A camera drone of 83 g stands on four feet, one under each motor, that keep it from sliding or scratching a table and close the space where the motor's two 0.6 mm leads turn. Each pushes onto a spigot below the motor's cup: taking the cup's lower face on the motor's axis as datum, the spigot is 7.3 mm across with a 5.1 mm bore and ends 3.8 mm down, a slot about 1.8 mm wide runs up one side of it for the leads, which leave there just below the cup, and the floor is 7.0 mm down. At rest a foot carries 0.2 N, but a 1 m fall can bring 0.8 J onto one; it must come off by hand for service, and 400,000 are needed a year.

A soft, grippy material answers both the table and the push fit, so the foot is moulded in TPE with no other fastening.

The socket is 6.9 mm across against the 7.3 mm spigot. This stretch of 0.2 mm a side holds the foot on, and a pull removes it. A short flare at the rim starts it on the spigot.

The outside tapers from 9.8 mm at the cup to 8.3 mm, then steps in to a sole about 7 mm across, with a rounded edge. Four shallow flutes run up the sides. The sole is 1.4 mm thick, with a hollow above it in which the leads can turn.

A notch 3.2 mm wide and 1.4 mm deep in the rim lets the leads out. It has to face the spigot's slot, so a key 1.1 mm wide stands below it and enters the slot by 1.3 mm.

The rubber softens a landing, but so thin a sole can't absorb 0.8 J. Most of a hard fall passes into the cup and arm.

CAD program (build123d, mm):

```python
"""Foot. The origin is on the floor, on the motor's axis, with z upward; the cup's lower face is at z = 7. The notch for the motor's leads looks along -x; a key under it enters the spigot's slot, and clocks the foot."""

from build123d import *

CUP_Z = (7, 20)
SPIGOT_R = 3.65
SPIGOT_BORE = 2.55
SPIGOT_Z = 3.2
FOOT_GRIP = 0.2
FOOT_R, FOOT_SOLE_R, FOOT_STEP_Z, FLUTES, FLUTE_W, FLUTE_DEEP = (4.9, 4.15), 3.5, 1.3, 4, 2.2, 0.25
FOOT_KEY_W, FOOT_KEY_Z = 1.1, 4.5


def block(x, y, z):
    """A box between the given pairs of coordinates."""
    (x0, x1), (y0, y1), (z0, z1) = sorted(x), sorted(y), sorted(z)
    return Solid.make_box(x1 - x0, y1 - y0, z1 - z0, Plane((x0, y0, z0)))


def outline(points, plane=Plane.XY, radius=0):
    """A polygon on a plane, with its corners rounded."""
    with BuildSketch(plane) as sketch:
        with BuildLine():
            Polyline(*points, close=True)
        make_face()
        if radius:
            fillet(sketch.vertices(), radius)
    return sketch.sketch


top = CUP_Z[0]
with BuildPart() as flute:
    extrude(outline([(FOOT_R[1] - FLUTE_DEEP, FOOT_STEP_Z), (FOOT_R[0] - FLUTE_DEEP, top), (6, top), (6, 0), (FOOT_R[1] - FLUTE_DEEP, 0)], Plane.XZ), amount=FLUTE_W / 2 + 1, both=True)
    extrude(outline([(-FLUTE_W / 2 - 0.2, 0), (FLUTE_W / 2 + 0.2, 0), (FLUTE_W / 2, top), (-FLUTE_W / 2, top)], Plane.YZ), amount=7, dir=(1, 0, 0), mode=Mode.INTERSECT)
with BuildPart() as part:
    with BuildSketch(Plane.XZ) as section:
        add(outline([(0, 0), (FOOT_SOLE_R, 0), (FOOT_R[1] - FLUTE_DEEP - 0.05, FOOT_STEP_Z - 0.2), (FOOT_R[1], FOOT_STEP_Z), (FOOT_R[0], top), (SPIGOT_R + 0.2, top),
                     (SPIGOT_R - FOOT_GRIP, top - 0.6), (SPIGOT_R - FOOT_GRIP - 0.05, SPIGOT_Z - 0.2), (2.5, 1.4), (0, 1.4)]))
        fillet(section.vertices().filter_by(lambda v: v.X > 3 and v.Y < 0.1), 0.6)
    revolve(axis=Axis.Z)
    add([flute.part.rotate(Axis.Z, (k + 0.5) * 360 / FLUTES) for k in range(FLUTES)], mode=Mode.SUBTRACT)
    add(block((-6, -2), (-1.6, 1.6), (top - 1.4, top + 1)), mode=Mode.SUBTRACT)
    add(block((-SPIGOT_R, -SPIGOT_BORE + 0.1), (-FOOT_KEY_W / 2, FOOT_KEY_W / 2), (1.2, FOOT_KEY_Z)))

result = part.part
```
